In a robot vacuum the fan's motor stands in the middle of the dust bin, and needs a guard that lets filtered air in from above, keeps fingers out when the bin is lifted away, and seals against the bin. Heights are from the fan housing's top face, where a collar 44.8 mm across and 4 mm high stands round the motor: the motor is 33 mm across and reaches 30.1 mm with its terminals, and its two 1.1 mm leads leave sideways at the foot, through a gap 4 mm wide in the collar. The bin's underside lies at 5.7 mm, with a foam ring below it, 48.6 mm inside, 57.6 mm outside and 4 mm thick, to be squeezed to 2.6 mm; the bin's bore round the guard narrows from 49.6 to 49 mm, its lid is at 37.5 mm, the hole in the well floor is 60.6 mm across, and the yearly need is 100,000.

The guard is a tall cap moulded in ABS with 1.5 mm walls. It slips over the housing's collar and is glued there, so fan and guard go into the robot as one unit.

Its outside is 48 mm at the foot and tapers by about 0.8°. The bin's bore narrows likewise, so about 0.8 mm stays free all the way up and the bin drops on easily. The top is at 33 mm: it clears the motor's terminals and leaves 4.5 mm under the bin's lid for the air to turn in.

Nine slots, 3 mm wide, with a bar across their middle, keep fingers out. They open about 880 mm², more than the 680 mm² ring between motor and wall, so the grille isn't the narrowest place. A flange, 58.6 mm across, carries the foam ring 3.1 mm up, which gives the squeeze asked for. A notch of 2.5 x 1.2 mm at the foot is just filled by the two leads, so little air leaks past.

CAD program (CadQuery, mm):

```python
"""Fan grille. Heights are from the ground under the robot; the fan housing's top face is at z = 28."""

import math
import cadquery as cq

FAN_TOP = 28
TOWER_R, TOWER_TOP, TOWER_FLANGE_R, TOWER_FLANGE_Z, TOWER_SEAT = 24, 61, 29.3, 29.6, 31.1
FAN_NOTCH_W, FAN_NOTCH_H = 2.5, 1.2  # the motor's two cores fill it

drop = (TOWER_TOP - FAN_TOP) * math.tan(math.radians(0.75))

grille = (
    cq.Workplane("XZ")
    .polyline([
        (TOWER_R - 1.5, FAN_TOP),
        (TOWER_R - 0.1, FAN_TOP),
        (TOWER_R, TOWER_FLANGE_Z),
        (TOWER_FLANGE_R, TOWER_FLANGE_Z),
        (TOWER_FLANGE_R, TOWER_SEAT),
        (TOWER_R, TOWER_SEAT),
        (TOWER_R - drop, TOWER_TOP),
        (0, TOWER_TOP),
        (0, TOWER_TOP - 1.5),
        (TOWER_R - 1.5 - drop, TOWER_TOP - 1.5),
    ])
    .close()
    .revolve(360, (0, 0, 0), (0, 1, 0))
    .faces(">Z")
    .edges()
    .fillet(1.5)
)

top = cq.Workplane("XY", origin=(0, 0, TOWER_TOP - 1.5))
slots = (
    top.rarray(4.6, 1, 9, 1)
    .rect(3, 60)
    .extrude(1.5)
    .cut(top.rect(60, 1.6).extrude(1.5))
    .intersect(top.circle(TOWER_R - 2.8).extrude(1.5))
)
grille = grille.cut(slots)

# for the motor's leads
notch = (
    cq.Workplane("XY", origin=(TOWER_R - 0.5, 0, FAN_TOP))
    .rect(5, FAN_NOTCH_W)
    .extrude(FAN_NOTCH_H)
)
grille = grille.cut(notch)

result = grille
```
